Please design the body that adapts an M50 enclosure entry to an M32 cable gland. Take the wall's outer face as zero, outward positive, everything on one axis.

- **Wall:** M50 x 1.5 tapped, or a plain hole up to 50.5 mm in 1 to 3 mm sheet with a 7 mm locknut behind. Cover the hole's edge by 1.5 mm all round. Nothing deeper than -15 mm.
- **Gland:** M32 x 1.5, entering from outside. Its shoulder needs a flat landing out to 41 mm diameter, no higher than +6 mm, and at least 10 mm of thread.
- **Tool:** 55 mm open spanner, 10 N m.
- **Load:** 100 N outward from the gland thread.
- **Surroundings:** rain outside, -40 to +100 °C, IP54 at both faces. It must not need earthing.

Both threads are right-handed. Leave room for a size marking that shows after fitting. Keep it under 30 g and light grey. We need 100,000 a year at low cost.

With only 6 mm outside the wall and 15 mm inside, the gland thread has to sit within the M50 spigot. A ring between them, solid to the spigot's end, would be about 8 mm thick and bring the part to 32 g, so I hollow it from the enclosure side. That leaves a skirt and a boss, each 3 mm at the pitch diameter, under a 3 mm deck that keeps the gland's landing whole.

PA6-GF30 insulates and stays stiff when warm. At this volume it is injection moulded with both threads finished in the tool.

- The spigot is 12.5 mm long, and its 1 mm chamfer leaves 11.5 mm of full thread for wall and locknut.
- The bore is 12 mm deep and open below, so long gland threads pass.
- Six ribs, 1.6 mm at the root, tie the boss to the skirt; they are thin to limit sink in the seat above.
- The 5 mm hexagon is 54.8 mm across flats, with a 0.15 mm lower edge radius to keep the wall seat wide.
- One flat has a 20 x 4 mm marking recess.
- The hollow has 0.75° draft.

CAD program (build123d, mm):

```python
"""Reducer. Origin: the middle of the spigot's free end."""

from math import radians, tan
from build123d import *

MALE_D = 50  # M50 x 1.5, goes into the enclosure's entry, or through a 50.5 hole into a locknut
FEMALE_D = 32  # M32 x 1.5, takes the cable gland
FEMALE_DEPTH = 12
MOUTH_CHAMFER = 0.2
ACROSS_FLATS = 54.8  # for a 55 spanner to ISO 691, less the moulding's tolerance
OVER_CORNERS = 60
FLANGE_T = 5  # from the wall seat to the gland seat
EDGE_R = 0.3
UNDER_EDGE_R = 0.15  # small, to keep the wall seat wide
PANEL_W = 20
PANEL_H = 4
PANEL_DEPTH = 0.3
PANEL_DRAFT = 25  # degrees
SPIGOT_L = 12.5
TIP_CHAMFER = 1
HOLLOW_D = 43  # a wall of 3 at the M50 pitch diameter
BOSS_D = 37  # a wall of 3 at the M32 pitch diameter
DECK_T = 3  # wall under the gland seat
ROOF_R = 0.9
RIB_COUNT = 6  # one toward each corner
RIB_T = 1.6  # at the root
RIB_H = 8
RIB_R = 0.7
DRAFT = 0.75  # degrees
HEIGHT = SPIGOT_L + FLANGE_T
BOSS_Z = HEIGHT - FEMALE_DEPTH
ROOF_Z = HEIGHT - DECK_T

slope = tan(radians(DRAFT))
with BuildPart() as reducer:
    # Hexagon with its corners trimmed to a circle
    with BuildSketch(Plane.XY.offset(SPIGOT_L)):
        RegularPolygon(ACROSS_FLATS / 2, 6, major_radius=False)
        Circle(OVER_CORNERS / 2, mode=Mode.INTERSECT)
    extrude(amount=FLANGE_T)
    fillet(reducer.edges().group_by(Axis.Z)[-1], EDGE_R)
    fillet(reducer.edges().group_by(Axis.Z)[0], UNDER_EDGE_R)

    # Spigot with its lead-in
    with BuildSketch():
        Circle(MALE_D / 2)
    extrude(amount=SPIGOT_L)
    chamfer(reducer.edges().group_by(Axis.Z)[0], TIP_CHAMFER)

    # Hollow of the spigot, which runs up round the boss
    with BuildSketch(Plane.XZ) as hollow:
        Polygon(
            (0, 0),
            (HOLLOW_D / 2, 0),
            (HOLLOW_D / 2 - slope * ROOF_Z, ROOF_Z),
            (BOSS_D / 2 + slope * (ROOF_Z - BOSS_Z), ROOF_Z),
            (BOSS_D / 2, BOSS_Z),
            (0, BOSS_Z),
            align=None,
        )
        fillet(hollow.vertices().group_by(Axis.Y)[-1], ROOF_R)
    revolve(axis=Axis.Z, mode=Mode.SUBTRACT)

    # Ribs that tie the boss to the spigot, blended into both
    with BuildPart(mode=Mode.PRIVATE) as rib:
        with BuildSketch(Plane.YZ.offset(BOSS_D / 2 - RIB_R)):
            with Locations((0, ROOF_Z - RIB_H / 2)):
                Trapezoid(RIB_T, RIB_H, 90 - DRAFT, rotation=180)
        extrude(amount=(HOLLOW_D - BOSS_D) / 2 + RIB_R)
    with PolarLocations(0, RIB_COUNT):
        add(rib.part)
    fillet(reducer.edges(Select.NEW), RIB_R)

    # Bore for the gland
    with Locations((0, 0, HEIGHT)):
        CounterSinkHole(FEMALE_D / 2, FEMALE_D / 2 + MOUTH_CHAMFER, counter_sink_angle=90)

    # Marking panel in the front flat
    with BuildSketch(Plane.XZ.offset(ACROSS_FLATS / 2)):
        with Locations((0, SPIGOT_L + FLANGE_T / 2)):
            Rectangle(PANEL_W, PANEL_H)
    extrude(amount=-PANEL_DEPTH, taper=PANEL_DRAFT, mode=Mode.SUBTRACT)

result = reducer.part
```
